A horizontal steam vessel, fixed at its front end, needs a rear support that lets it grow. Take as datum the point on the chassis floor straight below the vessel's axis, 470 mm behind the front plate: the axis lies 252 mm above it, the shell is 387 mm across outside, and M4 threads in the floor wait 110 mm to each side and 20 mm further back. The support carries about 250 N down, and up to 300 N upward when someone leans on the open door at the front; the stainless shell goes from 20 to 137 °C, a heater band ends 10 mm ahead of the datum, a weld runs round the shell 15 mm behind it, and 400 are needed a year.

The load can turn upward, so a cradle under the shell is not enough. The support has to go all the way round. I cut a 3 mm plate with a closed hoop, 418 mm across outside, and fold a foot 300 mm wide and 32 mm deep backward from it, with two 4.5 mm holes for the floor screws. Folding the foot from the same sheet saves a weld. The plate edge takes only 3 mm of the shell's length, between heater and weld.

The hole is 389 mm across and its centre lies 1 mm above the vessel's axis. The cold shell therefore rests on the bottom of the hole and has 2 mm free above, so the rear can rise that far before the hoop holds it. Heating by 117 degrees widens it by 387 × 16e-6 × 117 = 0.7 mm, so a truly round shell stays free to slide lengthwise, with 1.3 mm to spare. A 388 mm hole would leave 0.3 mm, and a rolled shell is often further out of round than that. The closed hoop also has to go on from the rear, over the weld. A 388 mm hole has 0.5 mm all round there, and a bead 1 mm high stops it; at 389 mm such a bead still takes up all the room. I therefore ask two things of the vessel's designer. Before the saddle goes on, the weld must be ground flush, no deeper, and the finished vessel from the hoop backward may measure at most 388.2 mm on any diameter: hot, that is 388.9 mm, which still slides. The shell already sits in its front ring when its seam is welded, so it can't go through the rolls again. A screw expander inside its rear end sets it round before the dished end is welded on. 304 does not rust under warm, damp insulation and needs no coating that the sliding shell would rub off.

The model, in build123d:

```python
"""Saddle. The brief's datum lies at (301, 470, 43); x runs to the right seen from the front, y to the rear, z up."""

from build123d import *

DEPTH = 670
UNDER = 40
BASE_T = 3
FLOOR = UNDER + BASE_T
AX, AZ = 301, 295
BORE_R, WALL = 190.5, 3
SHELL_R = BORE_R + WALL
SADDLE_Y = 470
SADDLE_R = 209
SADDLE_SCREWS = [(AX + dx, SADDLE_Y + 20) for dx in (-110, 110)]


def block(x0, x1, y0, y1, z0, z1):
    return Solid.make_box(x1 - x0, y1 - y0, z1 - z0, Plane((x0, y0, z0)))


def rod(d, a, b):
    way = Vector(b) - Vector(a)
    return Solid.make_cylinder(d / 2, way.length, Plane(a, z_dir=way))


def outline(*corners):
    """A face from corners (x, y) or (x, y, radius)."""
    with BuildSketch() as s:
        Polygon(*[c[:2] for c in corners])
        for x, y, r in (c for c in corners if len(c) == 3):
            fillet(s.vertices().sort_by_distance((x, y, 0))[0], r)
    face = s.face()
    return face if face.normal_at().Z > 0 else -face


def pan(length, width, t, right=0, back=0, left=0, front=0):
    """Sheet on z = 0 with walls of these heights folded up, inside radius t."""
    x0, x1, y0, y1 = 2 * t * bool(left), length - 2 * t * bool(right), 2 * t * bool(front), width - 2 * t * bool(back)
    corners = [Vector(x1, y0), Vector(x1, y1), Vector(x0, y1), Vector(x0, y0)]
    with BuildPart() as p:
        add(block(x0, x1, y0, y1, 0, t))
        for high, a, b in zip((right, back, left, front), corners, corners[1:] + corners[:1]):
            if high:
                with BuildSketch(Plane(a, x_dir=(b - a).cross(Vector(0, 0, 1)), z_dir=a - b)):
                    add(outline((-t, 0), (2 * t, 0, 2 * t), (2 * t, high), (t, high), (t, t, t), (-t, t)))
                extrude(amount=-(b - a).length)
    return p.part


def bores(d, axis, spots, start, end):
    """Holes along one axis, at spots given in the two other coordinates."""
    return [rod(d, (*s[:axis], start, *s[axis:]), (*s[:axis], end, *s[axis:])) for s in spots]


with BuildPart() as p:
    add(Pos(AX - 150, SADDLE_Y, FLOOR) * pan(300, 32, WALL, front=115))
    add(bores(2 * SADDLE_R, 1, [(AX, AZ)], SADDLE_Y, SADDLE_Y + WALL))
    add(bores(2 * SHELL_R + 2, 1, [(AX, AZ + 1)], 0, DEPTH) + bores(4.5, 2, SADDLE_SCREWS, 0, 60), mode=Mode.SUBTRACT)

result = p.part
```
